Design the removable front guard of a desk fan, which also steers the air when it is turned. Sizes in mm, z forward from the fixed hub's front face, on the fan's axis.

- Post to turn on: 10.2 diameter at z=0, 10.0 at its end, z=9.5, with a 1.2 chamfer.
- A foam ring, 25 outside, presses on the guard's back at z=2.
- The knob's sleeve, 14 outside and 10.8 inside, clamps the guard from the front at z=4. The knob's skirt, radius 15.2, starts at z=4.5.
- Recess round the guard: radius 79.9, floor at z=0, front edge at z=8.
- Blades turn 11 behind z=0; a 12 mm finger must not reach them.
- Air leaves at about 3 m/s and should be turned to one side.
- It is fitted by feel and must find the post from 2 off centre.
- 200,000 a year.

Steering and guarding are both done by 18 parallel slats at 8.2 mm pitch. They are 1.5 mm thick, so the gaps are 6.7 mm, well under a 12 mm finger. Each leans 10° over its 7 mm depth and turns the stream to one side.

The lean shifts a slat by only 1.2 mm, so neighbours do not overlap when seen from the front. The mould can close between them, with a wedge of its core under each slat, and the ABS guard needs no slides.

A 2.2 mm rim and one cross rib tie the slats together. The rim's radius of 78.5 mm leaves 1.4 mm to the recess.

The hub is a cup with a 2 mm floor, which fills the space between foam and sleeve. Its inner radius of 15.6 mm clears the knob by 0.4 mm. The 10.5 mm bore has a 0.8 mm chamfer, which with the post's 1.2 mm catches a 2 mm offset.

CAD program (CadQuery, mm):

```python
"""Grille. z=0 is its back, which lies at z=2 in the brief; z runs forward in both."""

from math import radians, tan
import cadquery as cq

WALL = 2
DRAFT = 0.6
POST_D = 10.2
GRILLE_R = 78.5
GRILLE_RIM = 2.2
GRILLE_HUB_R = 17
SLATS, SLAT_PITCH, SLAT_T, SLAT_LEAN = 18, 8.2, 1.5, 10
BORE_LEAD = 0.8
GRILLE_H = 7
SLAT_SHIFT = GRILLE_H * tan(radians(SLAT_LEAN))
SLOPE = tan(radians(DRAFT))


def turned(*profile):
    """A solid of revolution from (radius, z) corners."""
    return cq.Workplane("XZ").polyline(profile).close().revolve(360, (0, 0), (0, 1))


def slat_row(*profile):
    """One bar of the given (x, z) section at every slat, right across the grille."""
    sections = cq.Sketch().rarray(SLAT_PITCH, 1, SLATS, 1).polygon([*profile, profile[0]])
    return cq.Workplane("XZ").placeSketch(sections).extrude(GRILLE_R, both=True)


def behind_slats():
    """The wedge of room under each leaning slat."""
    room = slat_row((-SLAT_SHIFT, 0), (SLAT_T / 2 + 0.4, 0), (SLAT_T / 2, GRILLE_H), (0, GRILLE_H))
    return room.intersect(
        turned((GRILLE_HUB_R - 0.5, 0), (GRILLE_R - 1, 0), (GRILLE_R - 1, GRILLE_H), (GRILLE_HUB_R - 0.5, GRILLE_H))
    )


def grille_frame(grow):
    """Rim, cross rib and hub; each is that much thicker a side at the back than at the front."""
    rim, half = GRILLE_R - GRILLE_RIM, SLAT_T / 2
    return (
        cq.Workplane("YZ")
        .polyline([(-half - grow, 0), (half + grow, 0), (half, GRILLE_H), (-half, GRILLE_H)])
        .close()
        .extrude(GRILLE_R - 1, both=True)
        .union(turned((rim - grow, 0), (GRILLE_R, 0), (GRILLE_R - 0.12, GRILLE_H - 0.5), (GRILLE_R - 0.6, GRILLE_H), (rim, GRILLE_H)))
        .union(turned((0, 0), (GRILLE_HUB_R + grow, 0), (GRILLE_HUB_R, GRILLE_H), (0, GRILLE_H)))
    )


half, grow = SLAT_T / 2, 2 * SLOPE * GRILLE_H
slats = slat_row(
    (-half - SLAT_SHIFT, 0), (half - SLAT_SHIFT, 0), (half, GRILLE_H), (-half, GRILLE_H)
).intersect(cq.Workplane("XY").circle(GRILLE_R - 0.8).extrude(GRILLE_H))

# post bore with its lead-in, opening into the hollow of the hub
bore_r, hollow_r = (POST_D + 0.3) / 2, GRILLE_HUB_R - 1.4
bore = turned(
    (0, 0),
    (bore_r + BORE_LEAD, 0),
    (bore_r, BORE_LEAD),
    (bore_r, WALL),
    (hollow_r, WALL),
    (hollow_r + SLOPE * (GRILLE_H - WALL), GRILLE_H),
    (0, GRILLE_H),
)

result = (
    grille_frame(grow)
    .cut(behind_slats())  # under the slats the draft runs the other way
    .union(grille_frame(-grow))
    .union(slats)
    .cut(bore)
)
```
